A laser beam of 1064 nm enters a hot process chamber through a silica window, 180 × 180 × 4 mm with 4 mm corners, which the operator lifts out for cleaning after each job; this piece holds it. It drops into a tray's pocket, 196.4 mm square with 6 mm corners and 4 mm deep, and a flat seat with a 170 mm square opening closes 14 mm above the pocket's floor. The window lies on a 1 mm silicone frame, 182.5 mm square outside and 170 mm inside, and a 3 mm sponge gasket on top of the piece, 196 mm square outside and 172 mm inside, is to be squeezed to 2 mm. Stray laser light must not be thrown back. Yearly need: 300.

The 14 mm between pocket and seat, less 2 mm of squeezed sponge, fixes the height at 12 mm. The outside is 196 mm square, so it drops into the pocket with 0.2 mm of play each side. It stands 8 mm out of the pocket, which gives fingers something to hold.

I mill it from 6061 plate, because the rebate's floor must be flat under a brittle window. Black anodising keeps stray light down only if its colour absorbs at 1064 nm. The usual organic dyes look black but reflect much of that infrared, so the drawing must call for an inorganic colouring, and a sample's reflectance at 1064 nm is to be measured before the first batch.

The rebate is 183 mm square and 5 mm deep. With the 1 mm silicone under it, the 4 mm window finishes flush with the top. The clear opening stays at 170 mm like the seat's, so the window rests on 5 mm all round. Outside the rebate a 6.5 mm border is left for the sponge, which also reaches 4 mm over the window's edge and presses it onto the silicone, and 7 mm of metal lies under the ledge.

The model, in CadQuery:

```python
"""Cassette frame, in the printer's coordinates: the middle of the powder bed
is at x = 0, y = 330, and the floor of the tray's pocket at z = 1416."""

import cadquery as cq

BED_Y = 330
CHAMBER_TOP = 1440
WINDOW = 170

SEAT_Z = CHAMBER_TOP - 10
TRAY_Z = (1408, 1420)
CASSETTE = 196


def prism(start, end, wide, r):
    """A square block over the bed, its upright corners rounded."""
    return (
        cq.Workplane("XY", origin=(0, BED_Y, start))
        .rect(wide, wide)
        .extrude(end - start)
        .edges("|Z")
        .fillet(r)
    )


result = (
    prism(TRAY_Z[1] - 4, SEAT_Z - 2, CASSETTE, 6)
    .cut(prism(TRAY_Z[1] - 4, SEAT_Z - 2, WINDOW, 6))
    .cut(prism(SEAT_Z - 7, SEAT_Z - 2, WINDOW + 13, 4))
)
```
